Close the open side of a transformer terminal, keeping its pusher, clamp spring and live current bar inside. Positions are (outward, up) in mm from the seat's outer top edge.

- Recess, 0.8 deep, open below (no rim along the first four corners): (1.9, −12.3), (10, −12.3), (16.4, −16.5), (22.9, −16.5), (22.9, 17.9), (10.5, 17.9) rounded 1.5, (10.5, 13.3), (0.4, 13.3), (0.4, 4.8), (1, 0), (1, −7.9), (1.9, −8.8).
- Keyway through the rim: (9.6, 14.2) to (10.5, 15.5).
- Round holes, 2 across, 5.5 deep: (8, 6.6), (5.8, −9.1), (18.6, −9.1).
- Grooves, 1 wide, 6 deep, 0.5° draft; centre lines (ends run 0.5 past) (22.4, −12)–(22.4, 13) and (2.4, −11)–(2.4, 2)–(3.2, 2)–(3.2, 11.9)–(8.5, 11.9), continuing 1.4 deep to (11.3, 11.9)–(11.3, 14.5).
- Bar: 0.15 below the recess floor; rear face at 3.8.
- Next terminal: 0.9 above that floor.

Creepage from live metal through the seam: 6 mm. 400 V, 40 °C, dry. 80,000 a year.

A flat plate would close the pocket, but the seam round it would be a short path from live metal to the outside. Tongues on the inner face lengthen it. They are 1 mm thick and 2.2 mm high and sit in the housing's grooves. Behind the current bar the path is 0.9 + 2.2 + 1 + 2.2 = 6.3 mm before it even reaches the seam. The shallow groove gets a 1.3 mm tongue.

The plate is 0.8 mm thick, flush with the housing, because the next terminal stands only 0.1 mm beyond. It has 0.15 mm of play to the recess's rim, and a 1 mm key enters the keyway.

Three hexagonal pegs, 3 mm long, hold it without screws or glue. They measure 2.3 mm across corners, so only the corners crush in the 2 mm holes and the press force stays low. Their ends are chamfered to find the holes. The grooves' draft wedges the tongues as well.

I mould it in flame-retardant PA6, which is tough enough for the crushed corners. Pegs and tongues all point one way, so a plain two-plate mould is enough.

CAD program (CadQuery, mm):

```python
"""Right cover."""

from math import cos, radians, tan
import cadquery as cq

COVER_T = 0.8
RIM = 0.9
TOP, STEP_Z, HEEL_Z, SKIRT_Z = 18.8, 14.2, -12.3, -16.5
BROW = 23.8
STEP_Y = 9.6
BACK = -0.5
SKIRT_EDGE = [(10, HEEL_Z), (16.4, SKIRT_Z)]
SHOULDER_R = 2.4
PLUG_TOP = 4.8
BAR_BACK = 4.7
BAR_FACE = 19.8
LEAF_T = 0.61
BOW_R = 2.5
LEG_ANGLE = 68
TOE_ANGLE = 20
KNEE_Y = 13.3
EDGE_Z = -1.5
LEAF_BACK = BAR_BACK + LEAF_T / 2


def toe_z(y, depth=0):
    """Height of the clamp spring's flat toe, at a depth under its upper face."""
    return EDGE_Z + (BAR_FACE - y) * tan(radians(TOE_ANGLE)) - depth / cos(radians(TOE_ANGLE))


def on_leg(y):
    """A point on the middle line of the clamp spring's steep leg."""
    return y, toe_z(KNEE_Y, LEAF_T / 2) + (KNEE_Y - y) * tan(radians(LEG_ANGLE))


BOW_Y, BOW_Z = BAR_BACK + LEAF_T + BOW_R, on_leg(LEAF_BACK)[1] - (BOW_R + LEAF_T / 2) * tan(radians(45 + LEG_ANGLE / 2))
PEGS = [(BOW_Y + 0.2, BOW_Z), (5.8, -9.1), (18.6, -9.1)]
PEG_D = 2
PEG_L = 3
PEG_GRIP = 0.3
SKIRT_BACK, SKIRT_FRONT, TONGUE_T, TONGUE_H, LOW_TONGUE_H = 1 + RIM, BROW - RIM, 1, 2.2, 1.3
TONGUES = [[(SKIRT_FRONT - TONGUE_T / 2, z) for z in (-12, 13)],
           [*[(SKIRT_BACK + TONGUE_T / 2, z) for z in (-11, 2)], (3.2, 2), (3.2, 11.9), (8.5, 11.9)]]
LOW_TONGUE = [TONGUES[1][-1], (11.3, 11.9), (11.3, 14.5)]


def rect(u0, v0, u1, v1):
    return cq.Workplane("YZ").center((u0 + u1) / 2, (v0 + v1) / 2).rect(u1 - u0, v1 - v0)


# the side cover lies inside the housing's rim, and keys through the rim at the step
gap = 0.15
rim = RIM + gap
cover = (
    cq.Workplane("YZ")
    .polyline([(1 + rim, HEEL_Z), *SKIRT_EDGE, (BROW - rim, SKIRT_Z), (BROW - rim, TOP - rim),
               (STEP_Y + rim, TOP - rim), (STEP_Y + rim, STEP_Z - rim), (BACK + rim, STEP_Z - rim), (BACK + rim, PLUG_TOP),
               (0.1 + rim, 0), (0.1 + rim, -7.9), (1 + rim, -8.8)])
    .close()
    .extrude(COVER_T)
    .edges("|X").edges(">Z").edges("<Y")
    .fillet(SHOULDER_R - RIM)
    .union(rect(STEP_Y, STEP_Z + gap, STEP_Y + 2, STEP_Z + 1.3 - gap).extrude(COVER_T))
)

# hexagonal pegs, whose corners crush in the housing's round holes
pegs = cq.Workplane("YZ").pushPoints(PEGS).polygon(6, PEG_D + PEG_GRIP).extrude(-PEG_L)
cover = cover.union(pegs).faces("<X").edges().chamfer(0.3)

# tongues, from the square corners of their middle lines
half = TONGUE_T / 2
for paths, height in ((TONGUES, TONGUE_H), ([LOW_TONGUE], LOW_TONGUE_H)):
    for path in paths:
        for (y0, z0), (y1, z1) in zip(path, path[1:]):
            cover = cover.union(rect(y0 - half, z0 - half, y1 + half, z1 + half).extrude(-height))

result = cover
```
